Two struts steady the tail boom of a small unmanned helicopter, one on each side. Design the strut's rod.

- It runs between two ball links whose ball centres are 229.4 mm apart.
- Each link takes up 13 mm from its ball centre to the rod's end face. Its M3 stud goes 7 mm into the rod.
- The links swivel, so the rod's ends need not point straight at each other.
- The lower ball stands beside the frame's rear corner, whose upright edge is 9.5 mm behind the ball's centre and 6 mm inboard of it. The upper ball is 170 mm further back than the lower one, 69 mm further inboard and 138 mm higher. The rod must clear the corner.
- In a hard landing the tail's weight puts about 25 N along the strut, in push or pull.
- The same part should fit left and right.
- It lives outdoors, in the rotors' wash and engine vibration.
- Make 10 a year.

An 8 mm rod of 6061-T6 leaves 2.5 mm of metal round the M3 thread at each end. It is also far from buckling: over 229 mm the limit is about 2.6 kN, against 25 N.

A straight rod would run 2 mm into the frame's corner, so this one is fitted with a bow that leads it outward past the corner. The rod is bowed through 20° at a radius of 484.7 mm, with 18 mm left straight at each end so that the threads run true. The bow's middle stands 12.7 mm off the line between the balls. That adds 25 × 12.7 = 320 N mm of bending, or 6 MPa, which the rod doesn't notice.

With square ends, the rod's lower end would clear the corner by only 0.2 mm, and a riveted frame can be out by more than that. So both ends have a chamfer of 1 mm at 45°, which opens the gap to 0.6 mm. Right at the end faces it leaves 1.5 mm of metal round the thread.

The bow lies in one plane and both ends are alike, so turning the rod over makes a left one into a right one. It is cut from bar, bent once, chamfered, and tapped 8 mm deep at both ends, 1 mm more than the studs need.

CAD program (build123d, mm):

```python
"""Stay. Starts at the origin along +x and bows toward +y."""

import math
from build123d import *

X = Vector(1, 0, 0)
Z = Vector(0, 0, 1)
STANDING = (Align.CENTER, Align.CENTER, Align.MIN)
CUT = Mode.SUBTRACT
PITCH = {2.5: 0.45, 3: 0.5, 4: 0.7, 5: 0.8, 6: 1, 8: 1.25}
TUBE = 16
HALF_LENGTH, HALF_WIDTH = 175, 78
FRAME_MIDDLE = 380
POST_X = HALF_LENGTH - TUBE / 2
SHEET = 1.5
MID_RIVET = 14
BALL_SEAT = 4.5
EYE_LENGTH = 13
BOOM_Z = 523
COLLAR_X = -337
COLLAR_FLATS = 26
STAY_D, STAY_BOW = 8, 20
STAY_CHAMFER = 1  # at both ends; it keeps the lower one off the frame's corner


def sin(angle):
    return math.sin(math.radians(angle))


def cos(angle):
    return math.cos(math.radians(angle))


def at(point, z=Z, x=None):
    """The place at a point whose z axis, and x axis if given, point these ways."""
    return Location(Plane(origin=point, x_dir=x, z_dir=z))


def boss(spots, along, d, length, mode=Mode.ADD):
    with Locations(*[at(spot, along) for spot in spots]):
        Cylinder(d / 2, length, align=STANDING, mode=mode)


def drill(spots, along, d, depth):
    boss(spots, along, d, depth, CUT)


def tap(spots, along, d, depth):
    """Blind threads; the tap drill goes three pitches further."""
    drill(spots, along, d, depth)
    drill(spots, along, d - PITCH[d], depth + 3 * PITCH[d])


STAY_FOOT = Vector(-POST_X, -HALF_WIDTH - SHEET - BALL_SEAT, FRAME_MIDDLE + MID_RIVET)
STAY_HEAD_AXIS = Vector(0, -cos(30), sin(30))
STAY_HEAD = Vector(COLLAR_X, 0, BOOM_Z) + STAY_HEAD_AXIS * (COLLAR_FLATS / 2 + BALL_SEAT)
STAY_STRAIGHT = 18
STAY_RADIUS = round(((STAY_HEAD - STAY_FOOT).length / 2 - (EYE_LENGTH + STAY_STRAIGHT) * cos(STAY_BOW / 2)) / sin(STAY_BOW / 2), 1)

with BuildPart() as piece:
    with BuildLine() as path:
        first = Line((0, 0), (STAY_STRAIGHT, 0))
        bow = JernArc(first @ 1, first % 1, STAY_RADIUS, STAY_BOW)
        last = Line(bow @ 1, bow @ 1 + (bow % 1) * STAY_STRAIGHT)
    with BuildSketch(Plane.YZ):
        Circle(STAY_D / 2)
    sweep(path=path.line)
    for end in (0, -1):
        chamfer(piece.faces().sort_by(Axis.X)[end].edges(), STAY_CHAMFER)
    tap([(0, 0, 0)], X, 3, 8)
    tap([last @ 1], -(last % 1), 3, 8)

result = piece.part
```
